- Datum: the swivel axis and the flat underside of a caster fork's crown.
- What it does: turns with the fork, carries the lower ball track and passes the balls' upward push into the crown. It also keeps the fork centred on the race ring above.
- Crown: 4 mm thick, hole 37.9 mm, with a 1.8 mm chamfer at its lower edge; flat below to 54 mm diameter.
- Race ring: lies on the crown, 5 mm thick, same hole.
- Balls: 18 of 4.76 mm on a 28.5 mm circle, tops 7.5 mm above the datum.
- Inside, standing still: a 32 mm cup under the balls and a 12 mm pin. Above, a fixed cup's floor at 10.5 mm.
- Load at rest: 1,700 N upwards, mostly on the side away from the wheel.
- Greased; fitted from below; 50,000 a year.

The balls push up from inside the hole, while the crown can only be reached from below. A hat shape joins the two: track under the roof, flange under the crown. It drops in from below, and the balls' push holds it there.

I draw it from 2 mm S355 strip, trim the level flange, pierce the roof and case-harden it. The bend into the roof has a 2.5 mm inside radius and serves as the track for the balls, whose radius is 2.38 mm.

The wall is 37.5 mm across, 0.2 mm clear all round. It keeps that width through the crown and 1 mm into the ring, so one surface centres both. Its outer bend of 2 mm sits in the crown's chamfer and lets the flange lie flat. At 48 mm across, the flange bears on a ring 3.25 mm wide. The roof ends 9.5 mm above the datum, 1 mm below the fixed cup.

The part in OpenSCAD (millimetres):

```openscad
/*
Race insert. Holds the lower balls. Its flange bears under the crown, and its wall centres the fork on the race ring.
Z = 0 is the flange's underside, 2 mm below the crown's underside.
*/

$fn = 96;

LOWER_PCD = 28.5;
LOWER_GROOVE_R = 2.5;
INSERT_T = 2;
INSERT_H = 9.5;
INSERT_BEND_R = 2;
INSERT_FLANGE_D = 48;
INSERT_HOLE_D = 25;
INSERT_D = LOWER_PCD + 2 * (LOWER_GROOVE_R + INSERT_T);

// Centres of the groove's and the bend's arcs
GROOVE_C = [LOWER_PCD / 2, INSERT_H - LOWER_GROOVE_R];
BEND_C = [INSERT_D / 2 + INSERT_BEND_R, INSERT_T + INSERT_BEND_R];

// Points of a quarter arc or other arc, from angle a to angle b
function arc(c, r, a, b, n = $fn / 4) =
    [for (i = [0:n]) let (t = a + (b - a) * i / n) c + r * [cos(t), sin(t)]];

module insert() {
    rotate_extrude()
        polygon(concat(
            // Underside, from the hole out to the rim
            [[INSERT_HOLE_D / 2, INSERT_H]],
            arc(GROOVE_C, LOWER_GROOVE_R, 90, 0),
            arc(BEND_C, INSERT_BEND_R + INSERT_T, 180, 270),
            [[INSERT_FLANGE_D / 2, 0]],
            // Upper side, back to the hole
            [[INSERT_FLANGE_D / 2, INSERT_T]],
            arc(BEND_C, INSERT_BEND_R, 270, 180),
            arc(GROOVE_C, LOWER_GROOVE_R + INSERT_T, 0, 90),
            [[INSERT_HOLE_D / 2, INSERT_H + INSERT_T]]
        ));
}

insert();
```
